- Top or bottom member of a glazed door on a laboratory cabinet. Needed: 40 a year.
- The door measures 932 x 460 mm outside. It closes on a frame with an opening of 910 x 440 mm; the frame's front face is the datum for depth.
- It holds a double-glazed pane, 800 x 328 x 20 mm and 5.5 kg, which lies from 4 to 24 mm behind the datum. Foam tape on both faces is squeezed to 2 mm.
- A hollow seal 9 mm wide, squeezed to 3 mm, lies between door and frame face.
- The uprights have the same section. They take M4 hinge screws in their outer edge and M5 handle screws from the front.
- Corners are joined by bought keys, 41 x 22 mm in section, whose legs reach to 110 mm from the door's corner. Each leg has an M5 thread 90 mm from the door's corner and 39 mm in from its edge.

All four door members share one section, so I have it extruded in 6063-T6 and saw this one to 932 mm with 45° mitres. The die is the only tooling.

A 16 mm lip overlaps the frame and carries the seal on its back, 3 mm ahead of the frame's face. Behind it the body is set in by 16 mm, which leaves 6 mm to the frame above and below, so the door can sag a little without rubbing.

The glazing channel is 24 mm wide: 20 for the pane and 2 for each tape. It is 16 mm deep and holds the pane by 12.

Walls are 2.5 mm. The rear glazing lip is 3 mm thick; the front one is a solid wedge, 13 mm at its root and 4 mm at its edge. It cools more slowly than the thin walls and can pull the section crooked, so the extruder has to agree to it before the die is cut. Where hinge and handle screws bite in the uprights, the section is 7 mm thick. The rear chamber is 41 x 22 mm for the corner keys, and one 5.5 mm hole near each end takes the key's screw from behind. Dark powder coat finishes it.

CAD program (build123d, mm):

```python
"""Sash rail. A mitred member of the sash: x runs in from its outer edge, z along it."""

from build123d import *

CLEAR = {3: 3.4, 4: 4.5, 5: 5.5, 6: 6.6, 8: 9}
SASH_W = 932
SASH_FRONT = -15
SASH_BACK = 45
SASH_WALL, SCREW_WEB = 2.5, 7
SASH_OUTLINE = [(0, -15), (53, -15), (56, -11), (63, -11), (78, -2), (78, 2), (62, 2), (62, 26), (78, 26), (78, 29), (62, 29), (62, 45), (16, 45), (16, -3), (0, -3)]
SASH_VOIDS = [[(SCREW_WEB, -12.5), (16, -12.5), (16, -5.5), (SCREW_WEB, -5.5)],
              [(18.5, SASH_FRONT + SCREW_WEB), (35, SASH_FRONT + SCREW_WEB), (35, -12.5), (52, -12.5), (55, -8.5), (59.5, -8.5), (59.5, 18), (18.5, 18)],
              [(18.5, 20.5), (59.5, 20.5), (59.5, 42.5), (18.5, 42.5)]]
KEY_SCREW = (39, 90)
HINGE_RISE = 95
FLAP_Y = -9
FLAP_SCREW = 12
HANDLE_X, ROSE_SCREW = 440, 43
X, Y, Z = Vector(1, 0, 0), Vector(0, 1, 0), Vector(0, 0, 1)
UNDER = (Align.CENTER, Align.CENTER, Align.MAX)
CUT = Mode.SUBTRACT


def facing(way, points):
    """Places at the points whose z looks that way."""
    return [Location(Plane(origin=p, z_dir=way)) for p in points]


def holes(points, d, depth, way=Z):
    """Flat-bottomed holes into a face that looks that way."""
    with Locations(*facing(way, points)):
        Cylinder(d / 2, depth, align=UNDER, mode=CUT)


def sash_section():
    with BuildSketch() as section:
        Polygon(*SASH_OUTLINE, align=None)
        for void in SASH_VOIDS:
            Polygon(*void, align=None, mode=CUT)
    return section.sketch


length = SASH_W
hinges = False
handle = False

with BuildPart() as member:
    extrude(sash_section(), amount=length / 2, both=True)
    for s in (-1, 1):
        split(bisect_by=Plane(origin=(0, 0, s * length / 2), z_dir=(1, 0, s)), keep=Keep.BOTTOM)
    holes([(KEY_SCREW[0], SASH_BACK, s * (length / 2 - KEY_SCREW[1])) for s in (-1, 1)], CLEAR[5], SASH_WALL, Y)
    if hinges:
        holes([(0, FLAP_Y, a * HINGE_RISE + b * FLAP_SCREW) for a in (-1, 1) for b in (-1, 1)], 4, SCREW_WEB, -X)
    if handle:
        spindle = SASH_W / 2 - HANDLE_X
        holes([(spindle, SASH_FRONT, 0)], 13, SASH_BACK - SASH_FRONT, -Y)
        holes([(spindle, SASH_FRONT, s * ROSE_SCREW) for s in (-1, 1)], 5, SCREW_WEB, -Y)
        holes([(11, SASH_FRONT, s * (length / 2 - 18)) for s in (-1, 1)], 6, SASH_WALL, -Y)  # vents

result = member.part
```
